- This ring joins a motor's stator housing to its rear shield, round the rear coil ends. The shield must come off without loosening the housing. Depths run back from the housing joint; x, y from the shaft axis, seen from the front.
- Housing: 133.95 pilot enters 5 mm; a 130 × 1.5 O-ring lies at its end.
- Stator iron: 130.2 across, ends 7 deep. Resin behind it: 125 across.
- Rear shield: meets at 16 deep, with a 130 H7 bore and an O-ring of 130 bore.
- Four M6 × 90 screws clamp the housing: at (62, 39) and quarter turns, heads 10 across and 6 high, seated 9 deep.
- Four M6 screws hold the shield: at (39, 62) and quarter turns, tips 5 deep, 7 kN each.
- A 3 mm dowel at (55.6, −43) locates both neighbours.
- Room: 155 square. IP65, up to 100 °C.
- Yearly need: 3,000.

Two sets of screws meet here, one for each job: clamping the housing and holding the shield. Keeping them in separate lobes lets the shield come off alone.

The ring is die-cast in A380, with its lobes cored, and turned from both sides so that both pilots run true. The heads of the housing screws sit in 10.6 mm counterbores, 7 mm deep, and so lie 1 mm below the rear joint. The shield screws have threads right through the 16 mm band and engage over 11 mm, 1.8 times their diameter.

In front a 134 mm socket takes the housing pilot, with 1.15 mm left at its floor for the O-ring. Behind it the bore is 130.4 mm, just clear of the end of the iron, so only the housing locates the ring. At the rear a 129.95 mm spigot, 3 mm long, centres the shield. The dowel is pressed through and stands out at both ends.

CAD program (CadQuery, mm):

```python
"""Terminal ring. z points to the front, and the housing joint lies at z = -91: a depth in the brief is at z = -91 - depth."""

import math
import cadquery as cq

BODY_HALF, SIDE_R, DIP_R = 69, 170, 8
LOBE_R, LOBE_OFFSET, FLANK_DRAFT = 11.5, 34.5, 3
VALLEY, VALLEY_R = 71, 2
TOP_FLAT, BAND_PROUD = 69.5, 0.3
HOUSING_REAR = -91
RING_STEP = -94.5
RING_REAR = -107
BOSS_R = 7
SCREW_X, SCREW_Y = BODY_HALF - BOSS_R, LOBE_OFFSET + LOBE_R - BOSS_R
STOCK, DRAFT, CORE_DRAFT, LEAD_IN = 0.6, 1, 2, 0.3
PILOT_PLAY = 0.05
JOINT_D = 134
HOUSING_TAIL = HOUSING_REAR - 5
CORD_ROOM = 1.15
RING_BORE, RING_SPIGOT, RING_LIP = 126, 3, 3
DOWEL_AT = (55.6, -43)
DOWEL_SEAT_D = 2.98
SIDE_CORE_D = 5.5
SIDE_CORE_AT = (64, 30.8)
TOP_CORE_AT = (29, 65)
CLEAR = {3: 3.4, 4: 4.5, 5: 5.5, 6: 6.6}
HEAD_BORE = 10.6
TIE_SEAT = -100
STATOR_D = 130
SHRINK = 0.2
SHEET, SHEETS, STACK_FRONT = 0.5, 126, -35
STACK = SHEET * SHEETS
STACK_REAR = STACK_FRONT - STACK
STACK_PLAY, STACK_STOP = 0.2, STACK_REAR - 0.7  # the terminal ring's room round the end of the stack


def pinwheel(x, y):
    """One place in each quarter of the body."""
    return [(x, y), (-y, x), (-x, -y), (y, -x)]


TIE_SCREWS, REAR_SCREWS = pinwheel(SCREW_X, SCREW_Y), pinwheel(SCREW_Y, SCREW_X)


def lean(length, degrees=DRAFT):
    """How far a drafted wall leans over a length."""
    return abs(length) * math.tan(math.radians(degrees))


def turned(points):
    """A round piece whose half section runs through (radius, z) points."""
    return cq.Workplane("XZ").polyline(points).close().revolve(360, (0, 0, 0), (0, 1, 0))


def pins(d, z0, z1, degrees=CORE_DRAFT, places=((0, 0),)):
    """Drafted bosses or core pins that are d across at z0 and narrow toward z1."""
    cone = cq.Solid.makeCone(
        d / 2, d / 2 - lean(z1 - z0, degrees), abs(z1 - z0), cq.Vector(0, 0, z0), cq.Vector(0, 0, z1 - z0)
    )
    return cq.Workplane("XY").pushPoints(list(places)).eachpoint(lambda loc: cone.moved(loc))


def beside(screw, place):
    """A place given for the lobe at (x, y) with x > y > 0, carried over to the lobe of this screw."""
    x, y = place if abs(screw[0]) > abs(screw[1]) else place[::-1]
    return math.copysign(x, screw[0]), math.copysign(y, screw[1])


def rotated(p, degrees):
    """A vector turned about z."""
    c, s = math.cos(math.radians(degrees)), math.sin(math.radians(degrees))
    return cq.Vector(c * p.x - s * p.y, s * p.x + c * p.y, 0)


def body_outline(z, grow=0.0):
    """The outline that all sections of the body share, with a flat top, drawn at z."""
    crown, lobe = cq.Vector(BODY_HALF - SIDE_R, 0, 0), cq.Vector(BODY_HALF - LOBE_R, LOBE_OFFSET, 0)
    reach, far, near = lobe - crown, SIDE_R + DIP_R, LOBE_R + DIP_R
    swing = math.degrees(math.acos((far**2 + reach.Length**2 - near**2) / (2 * far * reach.Length)))
    dip = crown + rotated(reach.normalized(), -swing) * far
    dip_start = crown + (dip - crown).normalized() * (SIDE_R + grow)
    dip_end = lobe + (dip - lobe).normalized() * (LOBE_R + grow)
    flank = rotated(cq.Vector(0, 1, 0), -FLANK_DRAFT)
    shoulder, way = lobe + flank * (LOBE_R + grow), rotated(flank, 90)
    crease = shoulder + way * (((VALLEY + grow) * math.sqrt(2) - shoulder.x - shoulder.y) / (way.x + way.y))
    summit = lobe + cq.Vector(LOBE_R + grow, 0, 0)
    lift = way * ((TOP_FLAT - BODY_HALF) / way.x)

    # the creases are rounded
    setback = (VALLEY_R - grow) * math.tan(math.radians(45 - FLANK_DRAFT) / 2)
    round_start = crease - way * setback
    round_end = crease + cq.Vector(-1, 1, 0).normalized() * setback

    outline = cq.Workplane("XY", origin=(0, 0, z)).moveTo(round_end.y, -round_end.x)
    for turn in (0, 90, 180, 270):

        def at(p, side=1):
            return rotated(cq.Vector(p.x, side * p.y, 0), turn).toTuple()[:2]

        outline = outline.lineTo(*at(round_end, -1)).tangentArcPoint(at(round_start, -1), relative=False)
        if turn == 90:
            outline = (
                outline.lineTo(*at(shoulder + lift, -1))
                .tangentArcPoint(at(summit + lift, -1), relative=False)
                .lineTo(*at(summit + lift))
                .tangentArcPoint(at(shoulder + lift), relative=False)
            )
        else:
            outline = (
                outline.lineTo(*at(shoulder, -1))
                .tangentArcPoint(at(dip_end, -1), relative=False)
                .tangentArcPoint(at(dip_start, -1), relative=False)
                .tangentArcPoint(at(dip_start), relative=False)
                .tangentArcPoint(at(dip_end), relative=False)
                .tangentArcPoint(at(shoulder), relative=False)
            )
        outline = outline.lineTo(*at(round_start)).tangentArcPoint(at(round_end), relative=False)
    return outline.close()


RING_SOCKET_FLOOR = HOUSING_TAIL - CORD_ROOM


def chamfered(points, corners, size=LEAD_IN):
    """A turned contour with the listed corners chamfered."""
    out = []
    for k, point in enumerate(points):
        if k in corners:
            here = cq.Vector(*point, 0)
            for n in (k - 1, k + 1):
                out.append((here + (cq.Vector(*points[n], 0) - here).normalized() * size).toTuple()[:2])
        else:
            out.append(point)
    return out


def beyond(cut, z):
    """All that lies between a turned contour and the plane z."""
    return turned([(cut[0][0], z), *cut, (cut[-1][0], z)])


RING_END = RING_REAR - RING_SPIGOT
RING_CORES = [*(beside(screw, SIDE_CORE_AT) for screw in REAR_SCREWS[1:]), *((side * TOP_CORE_AT[0], TOP_CORE_AT[1]) for side in (1, -1))]
RING_STACK_BORE = STATOR_D + SHRINK + STACK_PLAY
RING_SOCKET_CUT = chamfered([(83, HOUSING_REAR), (JOINT_D / 2, HOUSING_REAR), (JOINT_D / 2, RING_SOCKET_FLOOR), (RING_STACK_BORE / 2, RING_SOCKET_FLOOR),
                             (RING_STACK_BORE / 2, STACK_STOP), (STATOR_D / 2 - 1.5, STACK_STOP)], (1,))
RING_SPIGOT_CUT = chamfered([(RING_BORE / 2 - 1, RING_END), ((STATOR_D - PILOT_PLAY) / 2, RING_END), ((STATOR_D - PILOT_PLAY) / 2, RING_REAR), (83, RING_REAR)], (1,))


def terminal_ring_casting():
    """The band round the rear coil ends; it takes the heads of the tie screws."""
    front, rear, socket, bore = HOUSING_REAR + STOCK, RING_REAR - STOCK, JOINT_D / 2 - STOCK, RING_BORE / 2
    room = [(0, front), (socket + 0.1, front), (socket - 0.2, RING_SOCKET_FLOOR + STOCK), (RING_STACK_BORE / 2 - STOCK, RING_SOCKET_FLOOR + STOCK),
            (RING_STACK_BORE / 2 - STOCK - 0.3, RING_REAR + RING_LIP), (bore - 0.1, RING_REAR + RING_LIP - 1), (bore - 0.3, rear), (bore - 0.1, RING_END - STOCK), (0, RING_END - STOCK)]
    return (
        body_outline(rear, BAND_PROUD).extrude(RING_STEP - rear, taper=DRAFT)
        .union(body_outline(RING_STEP, -0.2).extrude(front - RING_STEP, taper=DRAFT))
        .union(pins(2 * BOSS_R + 0.2, rear, RING_STEP - 0.5, DRAFT, TIE_SCREWS))
        .union(pins(STATOR_D + 2 * STOCK + 0.3, rear, RING_END - STOCK))
        .cut(turned(room))
        .cut(pins(HEAD_BORE - STOCK, rear, TIE_SEAT - STOCK, 3, TIE_SCREWS))
        .cut(pins(CLEAR[6] - STOCK, front, TIE_SEAT - STOCK, 3, TIE_SCREWS))
        .cut(pins(4.8, front, rear, 1.5, REAR_SCREWS))
        .cut(pins(SIDE_CORE_D, rear, RING_STEP, places=RING_CORES))
    )


ring = (
    terminal_ring_casting()
    .cut(beyond(RING_SOCKET_CUT, HOUSING_REAR + 2))
    .cut(beyond(RING_SPIGOT_CUT, RING_END - 2))
    .copyWorkplane(cq.Workplane("XY", origin=(0, 0, HOUSING_REAR)))
    .pushPoints(TIE_SCREWS).hole(CLEAR[6])
    .pushPoints(REAR_SCREWS).hole(6)
    .pushPoints([DOWEL_AT]).hole(DOWEL_SEAT_D)
    .copyWorkplane(cq.Workplane("XY", origin=(0, 0, RING_REAR)))
    .pushPoints(TIE_SCREWS).circle(HEAD_BORE / 2).cutBlind(TIE_SEAT - RING_REAR)
)

result = ring
```
